A child takes a toy robot apart by undoing four of these, so 400,000 are needed a year.
- They share the toy's thread: 16 mm, 4 mm pitch, right hand, 30° flanks, 1.5 mm deep. The holes are 16.7 mm wide with a single turn of thread, whose middle lies 9.5 or 12 mm below the head's seat.
- The head sits in a round recess, 25.6 mm across at its floor.
- There is 65 mm of free room below the seat.
- The toy driver's blade is 3.5 mm thick and 20 mm wide.
- A child's whole hand turns with 1 N m, which pulls the screw with about 230 N.
- The piece may not fit in the small-parts cylinder, 31.7 mm across and 57 mm deep at its deeper side.
- It is chewed, dropped and wiped wet.

Length keeps the screw out of the cylinder. The recess keeps all that sits in it under 25.6 mm, and a head of that size would pass into the cylinder; a 60 mm shank and the head make about 71 mm, which sticks out. That alone doesn't make it safe: a flared head on a thinner shank can lodge in a child's throat, and at 23.5 mm it would pass the 42.7 mm gauge that ASTM F963 sets for nail shapes. So the head is 45 mm across, and stands over the recess on a 23.5 mm foot. To sink it whole would take a recess of about 47 mm, and two of the screws sit in tabs on the torso that are only 38 mm wide: these would grow to about 52 mm, past the bench's edge.

The foot lifts the head 4.5 mm, clear of the tabs' rims and gussets. An arm swung right back meets the head a degree or two before its own stop. The bench's two free holes lie 40 mm from the torso's screws, too near for two such heads side by side, so I ask the bench's designer to set them 47 mm away.

I mould it in PP, split along its axis. Two flats, 15.2 mm apart, keep the mould's seam off the working thread. A solid 16 mm bar would sink and cool slowly, so a core from the tip, 9.8 mm wide at its mouth, hollows it and the foot, right up to the head. The section left under the thread is about 57 mm² at the tip: 230 N gives 4 MPa.

The head is a disc under a flat dome that is cut away to two fins with a 4 mm slot between them, and a cross rib stiffens each fin. That gives the blade about 3.8 mm of depth in the middle and 2.8 mm at its ends, where it bears, without a thick lump. The tip has a 2 mm chamfer to find the hole.

CAD program (CadQuery, mm):

```python
"""Screw."""

import math
import cadquery as cq

RIB = 1.4
DRAFT, BORE_DRAFT = 1, 0.6
FACE_CONE = 2  # draft of round faces that stand square to a mould's parting
THREAD_D, PITCH, THREAD_DEPTH, FLANK, GROOVE_FLOOR = 16, 4, 1.5, 30, 1.3
THREAD_PLAY = 0.7
HOLE_D = THREAD_D + THREAD_PLAY
THREAD_FLAT = 7.6  # flats keep the mould's seam off the working thread
CORE_D = 9.8  # screws are cored from the tip
HEAD_D, HEAD_T, HEAD_DOME, SLOT_W, FIN_T = 45, 2.4, 5, 4, 1.9  # it can't pass the 42.7 gauge of ASTM F963 for nail shapes
FOOT_D, FOOT_T, FOOT_H = 23.5, 2.4, 4.5  # the foot sits in the recess and lifts the head over its rim
SCREW_L = 60


def tan(degrees):
    return math.tan(math.radians(degrees))


def turned(*profile):
    """A solid about Z through points (r, z), closed along the axis."""
    points = [(0, profile[0][1]), *profile, (0, profile[-1][1])]
    return cq.Workplane("YZ").polyline(points).close().revolve(360, (0, 0, 0), (0, 1, 0))


def tapered(d, z0, z1, draft=DRAFT):
    """A round boss or pin, d across at z0, that narrows toward z1."""
    return turned((d / 2, z0), (d / 2 - abs(z1 - z0) * tan(draft), z1))


def groove_width(r):
    return GROOVE_FLOOR + 2 * (r - THREAD_D / 2 + THREAD_DEPTH) * tan(FLANK)


def helix_turn(inner, outer, thinner, degrees):
    """The thread's groove between two radii, made thinner; its middle passes +X at z = 0."""
    helix = cq.Wire.makeHelix(PITCH, PITCH * degrees / 360, inner)
    a, b = (groove_width(inner) - thinner) / 2, (groove_width(outer) - thinner) / 2
    return (
        cq.Workplane("XZ")
        .polyline([(inner, -a), (outer, -b), (outer, b), (inner, a)])
        .close()
        .sweep(cq.Workplane(obj=helix), isFrenet=True)
        .rotate((0, 0, 0), (0, 0, 1), -degrees / 2)
        .translate((0, 0, -PITCH * degrees / 720))
    )


def threaded_shank(start, end, phase=0.0):
    """Thread from start to end under the head, with a chamfered tip and two flats; phase turns the helix."""
    r, root = THREAD_D / 2, THREAD_D / 2 - THREAD_DEPTH
    groove, shift = helix_turn(root, r + 0.3, 0, 360).val(), -PITCH * (phase % 360) / 360
    grooves = cq.Workplane("XY").newObject(
        [
            groove.moved(cq.Location((0, 0, shift - k * PITCH)))
            for k in range(int(start // PITCH) - 1, int(end // PITCH) + 2)
        ]
    )
    return (
        turned((r, -start), (r, 2 - end), (root - 0.3, -end))
        .cut(grooves)
        .intersect(cq.Workplane("XY").box(2 * THREAD_D, 2 * THREAD_FLAT, 3 * end))
    )


def screw_core(end):
    return tapered(CORE_D, -end - 1, FOOT_H - 0.2, BORE_DRAFT)


def flange(d, thick, hole):
    """A disc that bears at z = 0 round a hole; its faces are slightly coned, so that it draws sideways."""
    r, slope = d / 2, tan(FACE_CONE)
    start = (0, -hole / 2 * slope)
    section = (
        cq.Sketch()
        .polygon([start, (r, (r - hole / 2) * slope), (r, thick), (0, thick + r * slope), start])
        .vertices(">X")
        .fillet(0.5)
    )
    return cq.Workplane("YZ").placeSketch(section).revolve(360, (0, 0, 0), (0, 1, 0))


def screw_head(hole):
    """A disc under a dome that is cored out to two fins, with the driver's slot between them, and a cross rib."""
    r = HEAD_D / 2
    ball = ((r - 0.5) ** 2 + HEAD_DOME**2) / (2 * HEAD_DOME)
    root, tip = FIN_T / 2, FIN_T / 2 - r * tan(DRAFT)
    dome = cq.Workplane("XY").sphere(ball).translate((0, 0, HEAD_T + HEAD_DOME - ball - 0.4))
    fins = (
        cq.Workplane("XY", origin=(0, (SLOT_W + FIN_T) / 2, HEAD_T))
        .polyline([(-r, tip), (-r, -tip), (0, -root), (r, -tip), (r, tip), (0, root)])
        .close()
        .extrude(HEAD_T + HEAD_DOME)
        .moveTo(0, r / 2)
        .rect(RIB, r)
        .extrude(HEAD_T + HEAD_DOME)
        .mirror("XZ", (0, 0, 0), union=True)
        .intersect(dome)
    )
    return flange(HEAD_D, HEAD_T, hole).union(fins)


def screw_foot(hole):
    """The disc that bears in the recess, and the post that carries the head above it."""
    post = turned((THREAD_D / 2, 1), (THREAD_D / 2, FOOT_H + 1))
    return flange(FOOT_D, FOOT_T, hole).union(post)


def run_out(z):
    """The cone by which a thread's groove runs out under a head or collar at z."""
    return turned((THREAD_D / 2 + 0.15, z + 0.5), (THREAD_D / 2 + 0.15, z - 0.6), (THREAD_D / 2 - THREAD_DEPTH - 0.3, z - 1.6))


result = (
    threaded_shank(0.3, SCREW_L)
    .union(run_out(0))
    .union(screw_foot(HOLE_D))
    .union(screw_head(HOLE_D).translate((0, 0, FOOT_H)))
    .cut(screw_core(SCREW_L))
)
```
